Floor and long sides of a splash-proof electronics box inside a small outdoor robot, 40 a year. It rests on two cross bars at y = ±100 with M4 threads at x = ±72, y = ±93; heights count from their top. Hull walls stand at x = ±110, and each has a screw head at y = 0, 96.5 mm up, that stands 3.3 mm inward. Two flat end plates, 1.5 mm thick, close it with their outer faces at y = ±110 and must join it tightly. A lid's foam gasket, 6 mm thick, has its free underside at 112 mm and should be pressed in by a third. On the floor stand two motor drivers, with M3 screws at x = ±40, y = ±30 and ±80, and five other units, with M4 screws at (±43, 0), (78, -5), (78, 53), (-78, -3), (-78, 63), and at x = 66 and 90, y = -68 and -28. All are screwed from above. The contents weigh about 1 kg, and shocks reach three times that.

With only some 30 N of shock load, tightness matters more than strength. I make floor and both sides from one sheet with two bends, so the long lower edges have no seam at all, and only the joints to the end plates are left to weld. 5052-H32 welds and folds well, and at 1.5 mm it matches the end plates. Anodising follows the welding.

The width is 210 mm, which leaves 5 mm to each hull wall for lowering the box in, and 1.7 mm where it passes the screw head. The length is 217 mm, so that the end plates finish at ±110. The sides are 114 mm high, and their edges press 2 mm into the gasket.

The floor has four 4.5 mm holes over the cross bars. The units' holes are for clinch nuts pressed in from below: eight of 4.2 mm for M3 and ten of 5.4 mm for M4. Every unit can then be changed from above, without lifting the box out.

CAD program (OpenSCAD, mm):

```openscad
// Box body.

$fn = 96;

THIN_T = 1.5;
THIN_R = 2;
BOX = [210, 220, 114];
PLATE_SCREW_PITCH = [144, 186];
DRIVER_Y = 55;
DRIVER_HOLE_PITCH = [80, 50];
CONTACTOR_AT = [78, 24];
CONTACTOR_EARS = 58;
BLOCK_EARS = 86;
CHOPPER_AT = [-78, 30];
CHOPPER_EARS = 66;
LOGIC_FUSE_AT = [90, -48];
PRECHARGE_FUSE_AT = [66, -48];
TAP_FUSE_EARS = 40;
CLEAR_M4 = 4.5;
CLINCH_M3 = 4.2;
CLINCH_M4 = 5.4;
eps = 0.1;

// The four corners of a hole pattern.
function grid(pitch, at = [0, 0]) =
    [for (i = [-1, 1], j = [-1, 1]) [at.x + i * pitch.x / 2, at.y + j * pitch.y / 2]];

function ears(at, pitch) = [for (j = [-1, 1]) [at.x, at.y + j * pitch / 2]];

DRIVER_SCREWS = [for (side = [-1, 1]) each grid(DRIVER_HOLE_PITCH, [0, side * DRIVER_Y])];
BOX_SCREWS = concat(
    ears(CONTACTOR_AT, CONTACTOR_EARS),
    [for (x = [-1, 1]) [x * BLOCK_EARS / 2, 0]],
    ears(CHOPPER_AT, CHOPPER_EARS),
    ears(LOGIC_FUSE_AT, TAP_FUSE_EARS),
    ears(PRECHARGE_FUSE_AT, TAP_FUSE_EARS)
);

THIN_SETBACK = THIN_R + THIN_T;  // of a right-angled bend

// Section of the box, filled up to the top and drawn in by the inset.
module trough(inset, top) {
    hull() {
        for (x = [-1, 1])
            translate([x * (BOX.x / 2 - THIN_SETBACK), THIN_SETBACK])
                circle(r = THIN_SETBACK - inset);
        translate([-BOX.x / 2 + inset, THIN_SETBACK])
            square([BOX.x - 2 * inset, top - THIN_SETBACK]);
    }
}

module folded_sheet() {
    rotate([90, 0, 0])
        linear_extrude(BOX.y - 2 * THIN_T, center = true)
            difference() {
                trough(0, BOX.z);
                trough(THIN_T, BOX.z + eps);
            }
}

module holes(points, d) {
    for (p = points)
        translate([p.x, p.y, -eps])
            cylinder(d = d, h = THIN_T + 2 * eps);
}

difference() {
    folded_sheet();
    holes(grid(PLATE_SCREW_PITCH), CLEAR_M4);
    holes(BOX_SCREWS, CLINCH_M4);
    holes(DRIVER_SCREWS, CLINCH_M3);
}
```
